An implement hangs on a carrier's rear hitch by two pins of 22 mm, category 1 of ISO 730, and this is one of them. It goes in from the inner face of a 10 mm mast plate with a 22.4 mm hole, then through a 20 mm long cone of 22.5 mm bore welded to that plate and a 35 mm wide hitch ball with a 22.4 mm bore, and must be removable by hand, with a 4 mm R-clip outside the ball; a square tube passes 24 mm above the axis on the inner side. Each pin takes 1.5 kN of weight, and up to 9 kN of pull when one side of the implement catches, at the ball's middle, outdoors in soil and rain, and 80 are made a year.

Plate, cone and ball add up to 65 mm, so the grip is 65.5 mm: half a millimetre lets the ball settle without rattling. The clip's 4.5 mm cross hole lies 2.5 mm further out, which puts the 4 mm wire just clear of the ball.

The two loads combine to 9.1 kN. The cone backs the pin almost up to the ball, so the lever to the ball's middle is about 20 mm: 182 N m on 1,045 mm³ is 174 MPa, within C45's yield.

The pin is turned from bar in one piece with its head, cross-drilled and zinc-plated. The head is 30 mm across and 7 mm thick, enough to bear on the plate and still 9 mm under the tube. Beyond the grip, 16 mm of shank hold the clip and end in a 4 mm taper that finds the holes.

CAD program (FreeCAD, mm):

```python
"""Lower pin."""

import FreeCAD as App
import Part
from FreeCAD import Vector

SPAN = 400
BALL_W = 35
CLIP_WIRE = 4
CLIP_GAP = 2.5
MAST_T = 10
MAST_Y = (175, 30)
FORE = Vector(1, 0, 0)


def hitch_pin(d, grip):
    r, tip = d / 2, -grip - 16
    head = Part.makeCylinder(r + 4, 6)
    head_chamfer = Part.makeCone(r + 4, r + 3, 1, Vector(0, 0, 6))
    shank = Part.makeCylinder(r, -tip - 4, Vector(0, 0, tip + 4))
    point = Part.makeCone(r - 2, r, 4, Vector(0, 0, tip))
    return head.multiFuse([head_chamfer, shank, point]).removeSplitter()


LOWER_GRIP = SPAN / 2 + BALL_W + 0.5 - MAST_Y[0] + MAST_T / 2
d = 22
grip = LOWER_GRIP

pin = hitch_pin(d, grip)
clip_hole = Part.makeCylinder((CLIP_WIRE + 0.5) / 2, 2 * d, Vector(-d, 0, -grip - CLIP_GAP), FORE)

result = pin.cut(clip_hole)
Part.show(result)
```
